The top of a toy remote, one in each of 100,000 sets a year. It keeps the controls in and must survive an 850 mm fall of the 118 g remote.

Datum: the seam, on the lamp's axis; y away from the child, z up. The lower shell's rim is about 140 x 97 mm, from y = -53 to 43.5, with a lip 1 mm high and 1.1 mm in from the outside. Its screw wells end at z = 5, at (±14.5, 30.5) and (±50.5, -30), for 2.2 mm screws.

Sticks pivot at (±38.3, 20.5, 9) and swing 25°. Each has a dome of 16.4 mm radius and a 6 mm neck. Keys of 10.5 mm at (±24, -4) and 6.5 mm at (±12, 7.8) have flanges 2 mm wider, with tops at z = 12.5. A 3 mm lamp stands at (0, 0). A slider 12 x 6 mm moves 2 mm sideways in the near wall, at z = 4.2. Shoulder buttons, 20 x 6.5 mm, sit in the far wall at (±41.5, 43.1), turned 11°.

Everything the child touches has to drop in before this shell closes over it, and nothing may come out afterwards. I injection mould it in ABS with 2.1 mm walls and a slightly crowned face, which is 1.6 mm thick where it is recessed.

A turret over each stick holds the dome down. Its 21 mm mouth also ends the swing: 15.2 mm above the pivot, a 6 mm neck at 25° reaches 15.2 × tan 25° + 3/cos 25° = 10.4 mm, just inside the mouth's radius.

Collars run down round the key holes to z = 13. They guide the keys with 0.3 mm play and stop their flanges 0.5 mm above rest.

The openings for slider and shoulder buttons are notches that run out to the seam. These controls are laid in from above, and the mould needs no slides. Ribs guide the shoulder buttons from above.

Four bosses with 1.75 mm pilot holes meet the wells, so no screw shows on the face. A rebate takes the lower shell's lip.

The part in build123d (millimetres):

```python
"""Remote upper shell."""

import math
from build123d import *

DRAFT = 1
SHELL_WALL = 2.1
REMOTE_OUTLINE = [(0, -24.5, 6.5), (14, -26, 6.5), (25.5, -31.5, 6.5), (34.5, -41, 6), (42.5, -49.5, 6.5), (52.5, -53, 7), (63.5, -45, 6.5), (69.5, -27.5, 5), (70, -7, 6),
                  (67.5, 12, 8), (61.5, 28.5, 8), (50.5, 40.5, 8), (35, 43.5, 9), (17, 42, 11), (0, 41.5, 12)]  # x, y at the seam; how far the wall leans in up to the crest
CREST_Z, CREST_SLOPE = 23.4, 13.8
FACE_Z, FACE_R, FACE_EDGE_R = 18.2, 350, 0.9
LIP_T, LIP_H = 1, 1
STICK_AT = (38.3, 20.5)
CORNER_STEP = [(STICK_AT[0], 22), (75, 11.5), (75, 45), (STICK_AT[0], 45)]  # the face lies a little lower outside each turret
TURRET = [(19.7, 11), (17.2, 19.2), (11.8, 24.2)]  # radius, z
TURRET_MOUTH_D = 21
LARGE_AT = (24, -4)
LARGE_D = 10.5
SMALL_AT = (12, 7.8)
SMALL_D = 6.5
KEY_PLAY = 0.3
COLLAR_Z = 13
LAMP_D, LABEL_AT, LABEL, RECESS_DEPTH = 3.2, (0, -7.3), (13.5, 5.5), 0.5
SLIDER = (12, 7, 6)
SLIDER_Y = -25.3
SHOULDER_AT = (41.5, 43.1)
SHOULDER_TURN = 11
SHOULDER = (20, 2.2, 6.5)
SHOULDER_REACH = 6.4
SHOULDER_Z = 0.15
SHOULDER_KEYS = 15.7
SHELL_SCREWS = [(14.5, 30.5), (-14.5, 30.5), (50.5, -30), (-50.5, -30)]
REMOTE_PILOT_D = 1.75
REMOTE_BOSS_D = 4.6
BOSS_Z = 5
PANEL_Z, PANEL_T = 0.8, 1.2  # the remote's board
PANEL_TOP = PANEL_Z + PANEL_T


def lean(height, angle=DRAFT):
    """How far a drafted wall moves over that height."""
    return height * math.tan(math.radians(angle))


def drafted_block(length, width, radius, z0, z1, at=(0, 0), angle=DRAFT):
    """A block with round corners that has its full size at z0 and narrows toward z1."""
    with BuildPart() as block:
        with BuildSketch(Plane.XY.offset(z0)):
            with Locations(at):
                RectangleRounded(length, width, radius)
        extrude(amount=z1 - z0, taper=angle)
    return block.part


def drafted_pin(d, z0, z1, places=((0, 0),), angle=DRAFT):
    """Round pins of diameter d at z0 that narrow toward z1."""
    with BuildPart() as pins:
        with BuildSketch(Plane.XY.offset(z0)):
            with Locations(*places):
                Circle(d / 2)
        extrude(amount=z1 - z0, taper=angle)
    return pins.part


def mirrored(x, y):
    return [(x, y), (-x, y)]


def remote_ring(inset, share=0.0, plane=Plane.XY):
    """The remote's outline on a plane, stepped in by inset and by that share of the wall's lean."""
    rows = REMOTE_OUTLINE + [(-x, y, flare) for x, y, flare in REMOTE_OUTLINE[-2:0:-1]]
    points = []
    for before, (x, y, flare), after in zip(rows[-1:] + rows[:-1], rows, rows[1:] + rows[:1]):
        inward = Vector(before[1] - after[1], after[0] - before[0]).normalized()
        point = Vector(x, y) + inward * (inset + share * flare)
        points.append(Axis(point, (0, 0, 1)).intersect(plane))
    start = len(REMOTE_OUTLINE) - 1
    return Wire([Edge.make_spline(points[start:] + points[:start], periodic=True, parameters=list(range(len(points) + 1)))])


def face_ball(depth=0.0):
    """The crowned face is part of a large sphere."""
    return Solid.make_sphere(FACE_R - depth).rotate(Axis.X, 90).rotate(Axis.Y, 90).moved(Location((0, 0, FACE_Z - FACE_R)))


def upper_form(wall=0.0):
    """The upper shell's outside, or with a wall the room in it."""
    levels = [Plane((0, 0, CREST_Z * f), z_dir=(0, -lean(f, CREST_SLOPE), 1)) for f in (0, 0.5, 1)]
    rings = [remote_ring(wall * grow, share, level) for grow, share, level in zip((1, 1.1, 1.35), (0, 0.3, 1), levels)]
    with BuildPart() as form:
        add(Solid.make_loft(rings))
        add(face_ball(wall), mode=Mode.INTERSECT)
        if not wall:
            fillet(form.faces().filter_by(GeomType.SPHERE).edges(), FACE_EDGE_R)
    return form.part


def turret(wall=0.0):
    (r0, z0), (r1, z1), (r2, z2) = TURRET
    side = [(r0 - wall, z0 - wall), (r1 - 0.9 * wall, z1 - 0.45 * wall), (r2 - 0.6 * wall, z2 - 0.85 * wall)]
    with BuildPart() as part:
        with BuildSketch(Plane.XZ):
            with BuildLine():
                ThreePointArc(*side)
                Polyline(side[2], (0, side[2][1]), (0, side[0][1]), side[0])
            make_face()
        revolve(axis=Axis.Z)
    return part.part


def rim_band(outer, inner, z0, z1):
    """A band along the seam between two steps in."""
    return Solid.extrude(Face(remote_ring(outer, plane=Plane.XY.offset(z0)), [remote_ring(inner, plane=Plane.XY.offset(z0))]), (0, 0, z1 - z0))


def shoulder_place(side):
    """y points out through the wall."""
    return Location((side * SHOULDER_AT[0], SHOULDER_AT[1], 0), (0, 0, -side * SHOULDER_TURN))


def wall_notches(z0, grow=0.0):
    """Openings for the slider and the shoulder buttons, which are open toward the seam."""
    slider = drafted_block(SLIDER[0] + SLIDE_SWITCH_TRAVEL + 2 + grow, 12, 0.3, z0, PANEL_TOP + SLIDE_SWITCH_MID + SLIDER[2] / 2 + 0.3, (0, SLIDER_Y + 3), 3)
    shoulder = drafted_block(SHOULDER[0] + 1.1 + grow, 12, 0.3, z0, SHOULDER[2] + SHOULDER_Z + KEY_PLAY, (0, -2), 3)
    return [slider, *(shoulder.moved(shoulder_place(side)) for side in (1, -1))]


KEYS = [(at, d) for spot, d in ((LARGE_AT, LARGE_D), (SMALL_AT, SMALL_D)) for at in mirrored(*spot)]
SLIDE_SWITCH_MID = 2.2  # height of the body's middle above the board
SLIDE_SWITCH_TRAVEL = 2  # travel from one position to the next

with BuildPart() as shell:
    add(upper_form())
    with BuildPart(mode=Mode.SUBTRACT):  # shallow recesses in the face
        with BuildSketch(Plane.XY.offset(BOSS_Z)):
            with Locations(LABEL_AT):
                RectangleRounded(*LABEL, 0.6)
            for side in (1, -1):
                with BuildSketch(mode=Mode.PRIVATE) as drop:
                    with Locations((side * LARGE_AT[0], LARGE_AT[1])):
                        Circle(LARGE_D / 2 + 2.6)
                add(drop.sketch)
                Polygon(*[(side * x, y) for x, y in [(LARGE_AT[0], LARGE_AT[1]), (29.6, -9.5), (34.5, -2.5), (43, 3), (STICK_AT[0], STICK_AT[1]), (21, 13), (19, 5.5), (16.6, -1.4)]][::side], align=None)
                Polygon(*[(side * x, y) for x, y in CORNER_STEP][::side], align=None)
        extrude(amount=FACE_Z)
        add(face_ball(RECESS_DEPTH), mode=Mode.SUBTRACT)
    with Locations(*mirrored(*STICK_AT)):
        add(turret())
    with BuildPart(mode=Mode.SUBTRACT):  # the room inside, less collars and bosses
        add(upper_form(SHELL_WALL))
        with Locations(*mirrored(*STICK_AT)):
            add(turret(SHELL_WALL))
        add([drafted_pin(d + 2 * KEY_PLAY + 2.4, FACE_Z, COLLAR_Z, [at]) for at, d in KEYS], mode=Mode.SUBTRACT)
        add(drafted_pin(REMOTE_BOSS_D + 0.2, FACE_Z, BOSS_Z, SHELL_SCREWS, 0.6), mode=Mode.SUBTRACT)
        with Locations(shoulder_place(1), shoulder_place(-1)):  # ribs that guide the shoulder buttons from above
            with GridLocations(SHOULDER_KEYS, 0, 2, 1):
                add(drafted_block(1.3, 6, 0.2, FACE_Z, SHOULDER[2], (0, 3.2 - SHOULDER_REACH), 0.6), mode=Mode.SUBTRACT)
    add(rim_band(SHELL_WALL - LIP_T - 0.08, SHELL_WALL + 1, 0, LIP_H + 0.15), mode=Mode.SUBTRACT)
    add(wall_notches(-1), mode=Mode.SUBTRACT)
    add([drafted_pin(d + 2 * KEY_PLAY + 0.2, FACE_Z + 1, COLLAR_Z - 1, [at], 0.8) for at, d in KEYS], mode=Mode.SUBTRACT)
    add(drafted_pin(TURRET_MOUTH_D, TURRET[2][1] + 0.1, FACE_Z, mirrored(*STICK_AT)), mode=Mode.SUBTRACT)
    add(drafted_pin(LAMP_D, FACE_Z + 0.1, COLLAR_Z), mode=Mode.SUBTRACT)
    for x, y in SHELL_SCREWS:  # pilot holes, cored up to the wall
        floor = FACE_Z - (x * x + y * y) / (2 * FACE_R) - SHELL_WALL
        add(drafted_pin(REMOTE_PILOT_D, BOSS_Z, floor, [(x, y)], 0.5), mode=Mode.SUBTRACT)

result = shell.part
```
